- Covers the tail of a chip conveyor's trough, where the belt turns round. It comes off so that small chips can be cleaned out below; using a spanner is acceptable.
- Datum: x from the tail end, y from the centreline, z from the shop floor.
- The tail plate's inner face is at x = 3, the walls' inner faces are at y = ±181, their top edges at z = 241. Up to x = 50 the walls stand higher, to z = 254, and so does the tail plate.
- Four tabs with M6 threads have their tops at z = 238, at x = 40 and 240, y = ±166.
- The belt's wings swing at 100 mm radius about x = 110, z = 115.
- From x = 268 on, a skirt lines each wall: a ledge at z = 229 in to y = ±138, then a slope to y = ±108 at z = 152.
- Chips fall from x = 400 onward. A reversing belt brings nests back toward the tail.
- The machine's tunnel ends the room at z = 280; nobody can step here.
- Coolant splash. 150 a year.

Under a flat lid the way to the tail would stand open up to z = 238, and a reversing belt could draw tall nests in. So the cover has a lip, folded down at x = 275, which reaches x = 335 and z = 195. It slopes up toward the tail, so it tends to lift a nest that stands higher than its tip.

The part is 3 mm S235, laser cut, folded once and painted. On the tabs its top lies flush with the walls from x = 50 on, and its underside clears the wings by 238 − 215 = 23 mm.

The lid is 360 mm wide, which leaves 1 mm at each wall, and it stops 1 mm short of the tail plate, so it drops in from above. Its holes are 8 mm for M6 screws and allow for that play. Past the skirts' ledges the lip narrows to follow their slopes, 1 to 2 mm away on each side.

CAD program (OpenSCAD, mm):

```openscad
// Tail cover

$fn = 96;

HALF = 184;
SHEET = 3;
INSIDE = HALF - SHEET;
TROUGH_Z = 241;
CHUTE_HALF = 108;
LEDGE_Y = 138;
LEDGE_Z = 229;
TAIL_COVER_X = 275;
TAIL_LIP = [335, 195];
TAIL_BOLT_XS = [40, 240];
DROP_IN_PLAY = 1;  // the gap at each wall and at the tail plate
CLEAR_M8 = 9;
CARRY_Z = 107;
SKIRT_LIFT = 45;
LID_TAB = [30, 40, 6];
SIDES = [-1, 1];
eps = 0.01;

fall = TROUGH_Z - TAIL_LIP[1];
run = TAIL_LIP[0] - TAIL_COVER_X;
lip = sqrt(run * run + fall * fall);
slope = atan2(fall, run);
shoulder = (TROUGH_Z - LEDGE_Z - SHEET) * lip / fall;
root = LEDGE_Y - 1;
tip = LEDGE_Y - 2 - (LEDGE_Z - TAIL_LIP[1]) * (LEDGE_Y - CHUTE_HALF) / (LEDGE_Z - CARRY_Z - SKIRT_LIFT);

function arc(centre, r, from, to, steps = 12) =
    [for (i = [0 : steps]) let (a = from + (to - from) * i / steps) centre + r * [cos(a), sin(a)]];

// The section of the bent strip, with an inner radius of one sheet thickness.
module folded() {
    inner = SHEET;
    outer = inner + SHEET;
    bend = [TAIL_COVER_X - outer * tan(slope / 2), TROUGH_Z - outer];
    start = SHEET + DROP_IN_PLAY;
    polygon(concat(
        [TAIL_LIP],
        arc(bend, outer, 90 - slope, 90),
        [[start, TROUGH_Z], [start, TROUGH_Z - SHEET]],
        arc(bend, inner, 90, 90 - slope),
        [TAIL_LIP - SHEET * [sin(slope), cos(slope)]]
    ));
}

module across(width = 2 * INSIDE) {
    rotate([90, 0, 0])
        linear_extrude(height = width, center = true)
            children();
}

module tail_bolts() {
    for (s = SIDES, x = TAIL_BOLT_XS)
        translate([x, s * (INSIDE - LID_TAB[0] / 2), TROUGH_Z])
            children();
}

difference() {
    across(2 * (INSIDE - DROP_IN_PLAY)) folded();

    tail_bolts()
        translate([0, 0, -SHEET - eps])
            cylinder(r = CLEAR_M8 / 2 - 0.5, h = SHEET + 2 * eps);

    // the lip narrows between the skirts
    translate([TAIL_COVER_X, 0, TROUGH_Z])
        rotate([0, slope, 0])
            linear_extrude(height = 4 * SHEET, center = true)
                for (side = SIDES)
                    polygon([
                        [shoulder, side * root],
                        [lip, side * tip],
                        [lip + eps, side * tip],
                        [lip + eps, side * HALF],
                        [shoulder, side * HALF]
                    ]);
}
```
